Background: a toy robot shuffles on two boots, and the back of each boot rolls on one free-running roller.

- It turns on a fixed 2 mm steel pin whose centre is 7 mm above the floor. The boot's sole is 1 mm above the floor.
- The pin's two supports stand 14.6 mm apart, and the sole's opening is 13.2 mm long in the rolling direction.
- It turns at under 100 rpm, in short strokes, and must run freely without grease, since it picks up dust from indoor floors.
- In normal use it carries up to 4.5 N. A child who leans on the toy may put 67 N on it.
- Needed: 400,000 a year, two in each toy.

Running dry on steel points to acetal, which slides well without grease and takes up little water. Injection moulding suits the number.

The axle's height fixes the diameter at 14 mm. The length is 14 mm, which leaves 0.3 mm at each support. The bore is 2.2 mm, for 0.2 mm of play, with a small lead-in at both ends for the pin. Even at 67 N the pressure on the pin is only 67 / (2 × 14) = 2.4 MPa.

A solid roller this thick would shrink unevenly and go out of round. I core it from both ends. That leaves a 1.4 mm rim, a hub of about 1.3 mm and a 1.6 mm web in the middle. The rim is widest halfway along and tapers 0.1 mm in radius to each side, so the mould parts there and both halves draw. The edges are bevelled.

CAD program (FreeCAD, mm):

```python
"""Heel roller, drawn about its centre with its axis along z; in the boot that axis lies level, 7 mm above the floor."""

import FreeCAD as App
import Part
from FreeCAD import Vector

WALL = 1.4
PLAY = 0.2  # of the bore on its steel pin, in diameter
LEAD = 0.4  # lead-in of a bore unless another is given; this roller's has 0.3
PIN_D = 2
ROLLER_D = 14
ROLLER_LONG = 14


def turned(profile):
    """A solid of revolution about z from (radius, height) points."""
    points = [Vector(r, 0, h) for r, h in profile]
    face = Part.Face(Part.makePolygon(points + points[:1]))
    return face.revolve(Vector(0, 0, 0), Vector(0, 0, 1), 360)


def bore(d, low, high, lead=LEAD):
    """A hole along z with a lead-in at its lower and upper end."""
    return turned([
        (0, low),
        (d / 2 + lead, low),
        (d / 2, low + lead),
        (d / 2, high - lead),
        (d / 2 + lead, high),
        (0, high),
    ])


def cored(outer, inner, low, high):
    """Ring pockets from both ends of a roller, which leave a web in the middle."""
    mid = (low + high) / 2
    return [turned([(inner, end), (outer, end), (outer - 0.1, mid + way * 0.8), (inner + 0.1, mid + way * 0.8)]) for end, way in ((low, -1), (high, 1))]


half, r = ROLLER_LONG / 2, ROLLER_D / 2
roller = turned([(0, -half), (r - 0.5, -half), (r - 0.1, 0.4 - half), (r, 0), (r - 0.1, half - 0.4), (r - 0.5, half), (0, half)])
for tool in [*cored(r - WALL, 2.4, -half, half), bore(PIN_D + PLAY, -half, half, 0.3)]:
    roller = roller.cut(tool)

result = roller
Part.show(result)
```
